- End cap for a motor's stator stack. The coils are needle-wound over it, one on each tooth, and it keeps their wire off the iron and the rotor.
- Datum: end face of the stack, z = 0.
- Stack: 12 teeth 6.4 mm wide, the first at 0°, from radius 24.4 to the yoke at 35.5. Four 2.1 mm holes on radius 36.5 at 30, 150, 210 and 330°.
- Slot liners line the teeth and stand 2.5 mm out of the stack.
- Coils: 0.71 mm wire, built up to 4.8 mm thick at the yoke and 2.2 mm at the tooth tip.
- Rotor: 45 mm across, turning inside.
- Room: 77 mm across, 10 mm high.
- Windings may reach 130 °C at 400 V.
- One at each end of the stack: 6,000 a year.

Heat, mains voltage and winding tension together point to a glass-filled, flame-retardant PBT. Twelve identical saddles and guards make it a moulding. All but the pegs rises from one flat underside, with 1° of draft on ring and guards, so the tool opens straight.

Each saddle is 6.3 mm wide, to slip between the liners on a 6.4 mm tooth. It is 3.7 mm high with 1.2 mm radii on its top edges, so the wire starts to bend only above the liners' ends and doesn't crush them.

The coil tops out at 3.7 + 4.8 = 8.5 mm near the yoke, so the outer ring is 9 mm high. At the tooth tip it reaches 5.9 mm, and guards 7 mm high hold it there. The guards are 1.2 mm thick, 9.6 mm wide, and stay 0.65 mm clear of the rotor.

Four pegs, 2 mm thick and 2 mm long, fix the cap's angle until the coils hold it.

CAD program (build123d, mm):

```python
"""Coil insulator. End cap of the stack; its underside lies on z = 0."""

import math
from build123d import *

DRAFT = 1
TEETH = 12
TOOTH_W = 6.4
TIP_AT = 24.4
YOKE_AT = 35.5
TOOTH_PITCH = 360 / TEETH
PEG_D = 2
PEG_L = 2
PEG_R = 36.5
PEG_ANGLES = (30, 150, 210, 330)
LINER_PROUD = 2.5
LINER_PLAY = 0.05
INSULATOR_D, INSULATOR_H, INSULATOR_WALL = 76.4, 9, 1.2
SADDLE_H = LINER_PROUD + 1.2  # the wire bends above the liners' ends
GUARD_AT, GUARD_W, RING_AT = TIP_AT - LINER_PLAY - INSULATOR_WALL, 9.6, YOKE_AT + LINER_PLAY


def polar(radius, degrees, z=0):
    return Vector(radius * math.cos(math.radians(degrees)), radius * math.sin(math.radians(degrees)), z)


def spots(radius, angles, z=0):
    """Places on a circle, each turned so that its x points outward."""
    return [Location(polar(radius, a, z), (0, 0, a)) for a in angles]


TOOTH_ANGLES = [k * TOOTH_PITCH for k in range(TEETH)]
TOP = (Align.CENTER, Align.CENTER, Align.MAX)

with BuildPart() as insulator:
    with BuildSketch():
        Circle(INSULATOR_D / 2)
    extrude(amount=INSULATOR_H, taper=DRAFT)
    with BuildSketch():
        RegularPolygon(RING_AT, TEETH, major_radius=False, rotation=TOOTH_PITCH / 2)
    extrude(amount=INSULATOR_H, taper=-DRAFT, mode=Mode.SUBTRACT)
    for angle in TOOTH_ANGLES:  # the saddle that the wire is wound over, between two liners
        with BuildSketch(Plane(polar(GUARD_AT + INSULATOR_WALL / 2, angle), polar(1, angle + 90), polar(1, angle))) as saddle:
            Rectangle(TOOTH_W - 2 * LINER_PLAY, SADDLE_H, align=(Align.CENTER, Align.MIN))
            fillet(saddle.vertices().group_by(Axis.Y)[-1], SADDLE_H - LINER_PROUD)
        extrude(amount=RING_AT - GUARD_AT)
    with BuildSketch():  # guards that keep the wire off the rotor
        with Locations(*spots(GUARD_AT + INSULATOR_WALL / 2, TOOTH_ANGLES)):
            Rectangle(INSULATOR_WALL, GUARD_W)
    extrude(amount=INSULATOR_H - 2, taper=DRAFT)
    with Locations(*spots(PEG_R, PEG_ANGLES)):
        Cylinder(PEG_D / 2, PEG_L, align=TOP)

result = insulator.part
```
